Design the body of the oil damper that brakes a prosthetic hip. Stance pulls the rod out; each direction is set separately, and a third setting frees the start of the swing.

Datum: centre of the lower eye, rod axis upward.
- Lower eye: spherical bearing, 14 mm outside, ring 4 mm wide, pin crosswise.
- Upper eye: 76.6 mm away when extended, about 61 mm when shortest.
- Piston 14 mm; rod 6 mm; screwed gland M16 × 1, 10 mm long.
- Inserts to house: three M6 × 0.5 needle adjusters, all reached from the front; two check valves and one 230 bar relief valve, each 5.5 mm; a 9 × 22.5 mm sponge that takes up the rod's volume, behind an M10 × 1 fill plug.
- Pull: 2.9 kN at 230 bar.
- Room: 37 mm wide, but at the upper rear only 25 mm, between the arms of the hip's rear link. In sitting the eye of the hip's front link, 20.2 mm across, comes close to the block's front top edge: its centre is then about 27 mm ahead of the datum and 52.8 mm above it.
- −15 to 65 °C. 200 a year.

With so many passages round one bore, I put everything in a single block of 7075, milled, bored and drilled. Separate valve housings would add joints at 230 bar.

The 14 mm bore runs from the top, at 47.5 mm, down to 12 mm above the eye's centre. Beside it the thinnest wall is 2.5 mm. That is thick for a 7 mm radius, so the stress is highest at the bore: 23 × (9.5² + 7²) / (9.5² − 7²) = 78 MPa. The valve block lies in front, with the three needles in its front face at 14, 21.3 and 36.5 mm. The middle port is covered by the piston after the first part of the swing.

Check valves, gallery and sponge chamber are drilled from the top, parallel to the bore, and cross drillings join them. A rib on one side holds the relief valve, which makes the block 32 mm wide.

The eye is a 6 mm tongue with 2.5 mm beside the bearing: 2,900 / 30 = 97 MPa. A short cone leads the gland's seal into the bore.

The model, in CadQuery:

```python
"""Small cylinder. In stance the rod is pulled out; a relief valve leads from its chamber to the cross way."""

import cadquery as cq

LEAD_IN = 0.5
THROUGH = 300
FINE, RELIEF = 1, 1.5  # pitch of the large threads, and their run-out
LIGHT_PRESS = 0.03
GE6 = (6, 14, 6, 4, 10)
SMALL_FEET, SMALL_TOPS, LOW_PORTS, FREE_PORTS, CROSS_HEIGHTS = (10, 7.5), (47.5, 72), (14, 29.5), (21.3, 43.1), (26, 39.5)
SMALL_HALF = 9.5
SMALL_FLANK = 15.5
SMALL_FACE = -25
SMALL_NECK = 5
SMALL_LUG = 3
SMALL_BLOCK = [(SMALL_FLANK, SMALL_FACE, 2), (SMALL_FLANK, -8, 2), (SMALL_HALF, -2, 8.5), (SMALL_HALF, SMALL_HALF, 6.5)]  # half of its plan
SMALL_EYE = [(SMALL_HALF, max(SMALL_FEET)), (-SMALL_HALF, max(SMALL_FEET)), (-SMALL_HALF, -9.8, 9.4), (SMALL_HALF, -9.8, 9.4)]
SMALL_BORE = 14
BORE_FLOORS = [z + 2 for z in SMALL_FEET]
SMALL_THREAD = 16
SMALL_THREAD_DEPTH = 4
BORE_LEAD = 0.9  # a cone of 30 degrees leads each seal into its bore
NEEDLE_X, HIGH_PORT, PORT_D, PORT_DEPTH = 6.4, -11, 2, 23.5  # the high port is measured from the top
GALLERY = (3.9, -15.3)
GALLERY_D = 3.5
CROSS_WAY = -12.7
CHECK_WAY = (9.5, -10.2)
RELIEF_RIB = [(-16.5, SMALL_FACE, 2), (-16.5, -3, 1), (-SMALL_HALF, -3, 4.3), (-SMALL_HALF, SMALL_HALF, 6.5)]
DECK_CHAMFER = 0.8  # room for the front link's eye in sitting
SMALL_RELIEF, RELIEF_FEED = (-10, -8.7), -6  # the hip's relief valve limits the stance force to 2.9 kN, 41 N m at 30 degrees
SMALL_STORE = (-5.3, -18.3)
SMALL_FILL = (10, 1, 8)
PORT_PLUG = (3, 3.6)
GALLERY_PLUG = (4, 3.6)
ADJUSTER_THREAD, ADJUSTER_PITCH, ADJUSTER_THREAD_DEPTH, ADJUSTER_BORE, ADJUSTER_DEPTH = 6, 0.5, 4, 4.2, 11.5  # the seal passes the thread untouched
CHECK_VALVE = (5.5, 7.3)


def prism(workplane, corners, length):
    """Extrudes a profile through corners (u, v) or (u, v, radius)."""
    body = workplane.polyline([c[:2] for c in corners]).close().extrude(length)
    for u, v, *radius in corners:
        if radius:
            middle = workplane.plane.toWorldCoords((u, v, length / 2)).toTuple()
            body = body.edges(cq.selectors.NearestToPointSelector(middle)).fillet(radius[0])
    return body


def needle_places(k):
    """For the lower chamber, the free part of the swing, and the upper chamber."""
    return [(NEEDLE_X, LOW_PORTS[k]), (GALLERY[0], FREE_PORTS[k]), (NEEDLE_X, SMALL_TOPS[k] + HIGH_PORT)]


def needle_cylinder(k, plan):
    """Oil leaves each chamber past its own needle and comes back freely through a check valve, so the two directions are set apart.
    The third needle frees the start of the swing, until the piston covers its port. A closed-cell sponge on the low-pressure side takes up the rod's volume."""
    top, deck, low = SMALL_TOPS[k], SMALL_TOPS[k] - SMALL_NECK, LOW_PORTS[k]
    neck = cq.Workplane("XY", origin=(0, 0, deck)).circle(SMALL_HALF).extrude(SMALL_NECK)
    eye = prism(cq.Workplane("YZ", origin=(-SMALL_LUG, 0, 0)), SMALL_EYE, 2 * SMALL_LUG)
    eye = eye.cut(cq.Workplane("YZ").circle((GE6[1] - LIGHT_PRESS) / 2).extrude(THROUGH, both=True))

    # A bore that ends in a cone, below the thread
    thread_end = top - SMALL_THREAD_DEPTH
    lead = thread_end - RELIEF
    core = (SMALL_THREAD - FINE) / 2
    bore = (
        cq.Workplane("XZ")
        .polyline([
            (0, BORE_FLOORS[k]),
            (SMALL_BORE / 2, BORE_FLOORS[k]),
            (SMALL_BORE / 2, lead - BORE_LEAD),
            (core - LEAD_IN, lead - BORE_LEAD),
            (core, lead),
            (core, thread_end),
            (SMALL_THREAD / 2, thread_end),
            (SMALL_THREAD / 2, top),
            (0, top),
        ] if core - LEAD_IN != SMALL_BORE / 2 else [
            (0, BORE_FLOORS[k]),
            (SMALL_BORE / 2, BORE_FLOORS[k]),
            (SMALL_BORE / 2, lead - BORE_LEAD),
            (core, lead),
            (core, thread_end),
            (SMALL_THREAD / 2, thread_end),
            (SMALL_THREAD / 2, top),
            (0, top),
        ])
        .close()
        .revolve(360, (0, 0, 0), (0, 1, 0))
    )

    piece = (
        prism(cq.Workplane("XY", origin=(0, 0, SMALL_FEET[k])), plan, deck - SMALL_FEET[k])
        .union(neck)
        .union(eye)
        .cut(bore)
        .copyWorkplane(cq.Workplane("XY", origin=(0, 0, deck)))
        .pushPoints([CHECK_WAY]).hole(CHECK_VALVE[0], deck - low + PORT_D / 2)
        .pushPoints([GALLERY]).hole(GALLERY_D, deck - low - PORT_D / 4)
        .pushPoints([GALLERY]).hole(*GALLERY_PLUG)
        .pushPoints([SMALL_STORE]).hole(SMALL_FILL[0] - SMALL_FILL[1], deck - BORE_FLOORS[k])
        .pushPoints([SMALL_STORE]).hole(SMALL_FILL[0], SMALL_FILL[2] + RELIEF)
        .copyWorkplane(cq.Workplane("YZ", origin=(SMALL_FLANK, 0, 0)))
        .pushPoints([(CROSS_WAY, CROSS_HEIGHTS[k])]).hole(GALLERY_D, SMALL_FLANK - SMALL_RELIEF[0] + PORT_D)
        .pushPoints([(CROSS_WAY, CROSS_HEIGHTS[k])]).hole(*GALLERY_PLUG)
    )
    needles = needle_places(k)
    return (
        piece.copyWorkplane(cq.Workplane("XZ", origin=(0, SMALL_FACE, 0)))
        .pushPoints(needles).hole(ADJUSTER_THREAD, ADJUSTER_THREAD_DEPTH)
        .pushPoints(needles).hole(ADJUSTER_THREAD - ADJUSTER_PITCH, ADJUSTER_THREAD_DEPTH + 1.6 * ADJUSTER_PITCH)
        .pushPoints(needles).hole(ADJUSTER_BORE, ADJUSTER_DEPTH)
        .pushPoints(needles).hole(PORT_D, PORT_DEPTH)
    )


RELIEF_MOUTH, FEED_MOUTH = (*SMALL_RELIEF, SMALL_TOPS[0] - SMALL_NECK), (RELIEF_RIB[0][0], RELIEF_FEED, SMALL_TOPS[0] + HIGH_PORT)

deck_edge = prism(
    cq.Workplane("YZ", origin=(-THROUGH, 0, 0)),
    [(SMALL_FACE, RELIEF_MOUTH[2] - DECK_CHAMFER), (SMALL_FACE + DECK_CHAMFER, RELIEF_MOUTH[2]), (SMALL_FACE, RELIEF_MOUTH[2])],
    2 * THROUGH,
)

result = (
    needle_cylinder(0, SMALL_BLOCK + RELIEF_RIB[::-1])
    .cut(deck_edge)
    .copyWorkplane(cq.Workplane("XY", origin=RELIEF_MOUTH))
    .pushPoints([(0, 0)]).hole(CHECK_VALVE[0], RELIEF_MOUTH[2] - CROSS_HEIGHTS[0] + PORT_D)
    .copyWorkplane(cq.Workplane("ZY", origin=FEED_MOUTH))
    .pushPoints([(0, 0)]).hole(PORT_D, -FEED_MOUTH[0])
    .pushPoints([(0, 0)]).hole(*PORT_PLUG)
)
```
